In a ball-feeding robot this part closes a gear unit, holds its motor, and forms the rear wall of the balls' track. Measured from the main gear's axis on the unit's base plate, 40 mm balls run round at 40 radius and need a rear wall at z = 14.5. Gears reach z = 11.5. Two 4 mm gear posts, 3.7 at their tips, end at z = 14.2 at (-29.1, 16.8) and (-41.7, 38.6) and need support there. A 14 mm hub turns through at the centre. The motor, 58.5 g, stands in front at (-49.3, 54.9) with its spindle toward the base; it has a 10 mm boss and two M2.5 holes 16 apart. Fingers turn in front with their rear face at z = 34, and each ball must be stripped off them toward a channel wall that starts at x = 18.5, y = 48. Three 2.9 tapping screws come through the base. 5,000 caps are needed yearly.

One ABS moulding, parted at its rim, does all three jobs. It is a shallow shell 14.5 deep, with 2.2 side walls and a 2.5 face. Its outline is an arc of 50 round the main gear, so the face reaches well past the 40 radius where balls touch it, and an arc of 20 round the motor.

Two bosses inside reach down to 11.7, just clear of the gears. Their 3.9 holes take the tips of the posts, so the posts are held at both ends. The motor's boss centres in a 10.1 hole, and its screws go in from inside before the unit is closed. Three more bosses take the tapping screws.

On the face stands a rib 2.2 thick. It slants from x = 20.6 to 18.5, just below the start of the channel's wall, and ends 0.8 behind the fingers, so they pass while the ball is pushed off.

CAD program (build123d, mm):

```python
"""Top cap."""

import math
from build123d import *

WALL = 2.5
DRAFT = 1
RIB_DRAFT = 0.6
BOSS_D = 6
PILOT = {2.9: 2.3, 3.5: 2.8, 4.2: 3.3}  # cored holes for tapping screws
CLEAR = {2: 2.2, 2.5: 2.8, 2.9: 3.2, 3: 3.2, 4: 4.3, 4.2: 4.5}
CHANNEL = 21.5  # half the clear width
BACK_Y = 36
MESHES = [(0.8, 72, 150), (0.7, 60, 120), (0.5, 60, 115)]  # from the main gear to the motor: module, the wheel's teeth, direction of its pinion
PINION_TEETH = 12
GEAR_TOP = 11.5
GEAR_POST_D = 4
CAP_Z = BACK_Y - CHANNEL  # the cap's face is the pickup's rear wall
CAP_R = (50, 20)  # round the main gear and round the motor
CAP_SCREWS = [(41, 215), (41, 335), (56, 111)]  # radius, angle
MAIN_HUB_D = 14
PICKUP_FACE = 34
STRIPPER, STRIPPER_T, STRIPPER_GAP = [(20.6, 13), (18.5, 44)], 2.2, 0.8  # this rib behind the fingers strips the ball off, together with a like one on the cover before them
MOTOR_BOSS_D = 10
MOTOR_SCREW_X = 8


def tan(angle):
    return math.tan(math.radians(angle))


def polar(radius, angle, centre=(0, 0)):
    return centre[0] + radius * math.cos(math.radians(angle)), centre[1] + radius * math.sin(math.radians(angle))


def drafted(sketch, start, end, angle=DRAFT, on=Plane.XY):
    """The sketch at the height start, drawn in by the draft angle toward the height end."""
    solids = []
    for face in sketch.faces():
        with BuildPart() as body:
            extrude(face, abs(end - start), dir=(0, 0, end - start))
            if angle:
                draft(body.faces().filter_by(lambda f: abs(f.normal_at().Z) < 0.5), Plane.XY, angle if end > start else -angle)
        solids.append(body.part.solid().moved(on.location * Pos(0, 0, start)))
    return Part(solids)


def posts(places, diameter, start, end, angle=RIB_DRAFT, on=Plane.XY):
    with BuildSketch() as circles:
        with Locations(*places):
            Circle(diameter / 2)
    return drafted(circles.sketch, start, end, angle, on)


def pins(places, diameter, start, end, on=Plane.XY):
    return posts(places, diameter, start, end, 0, on)


def cored(places, diameter, mouth, end, on=Plane.XY):
    """Holes that open toward their mouth and have this diameter halfway down."""
    return posts(places, diameter + abs(end - mouth) * tan(RIB_DRAFT), mouth, end, RIB_DRAFT, on)


def outline(corners, radii=0):
    """A polygon with rounded corners: one radius for all, or one for each."""
    anticlockwise = sum(a[0] * b[1] - a[1] * b[0] for a, b in zip(corners, [*corners[1:], corners[0]])) > 0
    with BuildSketch() as shape:
        Polygon(*(corners if anticlockwise else corners[::-1]), align=None)
        for corner, radius in zip(corners, radii if isinstance(radii, (list, tuple)) else [radii] * len(corners)):
            if radius:
                fillet(shape.vertices().sort_by_distance((*corner, 0))[0], radius)
    return shape.sketch


def teardrop(first, first_r, second, second_r):
    """Two circles and the tangents between them."""
    way = math.degrees(math.atan2(second[1] - first[1], second[0] - first[0]))
    spread = math.degrees(math.acos((first_r - second_r) / math.dist(first, second)))
    with BuildSketch() as shape:
        with BuildLine():
            near = ThreePointArc(*(polar(first_r, way + a, first) for a in (spread, 180, -spread)))
            far = ThreePointArc(*(polar(second_r, way + a, second) for a in (-spread, 0, spread)))
            Line(near @ 1, far @ 0)
            Line(far @ 1, near @ 0)
        make_face()
    return shape.sketch


def feed_axes():
    """Main gear, second and first transfer gear, motor."""
    places = [(0, 0)]
    for module, teeth, way in MESHES:
        places.append(polar(module * (teeth + PINION_TEETH) / 2, way, places[-1]))
    return places


def gearbox_outline(grown):
    return teardrop((0, 0), CAP_R[0] + grown, feed_axes()[-1], CAP_R[1] + grown)


def stripper(low, start, end):
    """The rib's face runs from y = low to just below the start of the channel's wall; start and end are heights in z."""
    (x0, y0), (x1, y1) = STRIPPER
    x = x0 + (x1 - x0) * (low - y0) / (y1 - y0)
    return drafted(outline([(x - STRIPPER_T, low), (x, low), (x1, y1), (x1 - STRIPPER_T, y1)], 0.5), start, end, RIB_DRAFT)


def top_cap_room():
    return drafted(gearbox_outline(-2.2), 0, CAP_Z - WALL)


bosses, motor = [polar(*p) for p in CAP_SCREWS], feed_axes()[-1]
with BuildPart() as cap:
    add(drafted(gearbox_outline(0), 0, CAP_Z))
    add(top_cap_room(), mode=Mode.SUBTRACT)
    add(posts(bosses, BOSS_D, CAP_Z - WALL, 0))
    add(cored(bosses, PILOT[2.9], 0, CAP_Z - WALL), mode=Mode.SUBTRACT)
    add(posts(feed_axes()[1:3], GEAR_POST_D + 3, CAP_Z - WALL, GEAR_TOP + 0.2))
    add(pins(feed_axes()[1:3], GEAR_POST_D - 0.1, GEAR_TOP, CAP_Z), mode=Mode.SUBTRACT)
    add(pins([(0, 0)], MAIN_HUB_D + 0.6, CAP_Z - WALL, CAP_Z), mode=Mode.SUBTRACT)
    add(pins([motor], MOTOR_BOSS_D + 0.1, CAP_Z - WALL, CAP_Z), mode=Mode.SUBTRACT)
    add(pins([polar(s * MOTOR_SCREW_X, MESHES[-1][2] + 90, motor) for s in (-1, 1)], CLEAR[2.5], CAP_Z - WALL, CAP_Z), mode=Mode.SUBTRACT)
    add(stripper(STRIPPER[0][1], CAP_Z, PICKUP_FACE - STRIPPER_GAP))

result = cap.part
```
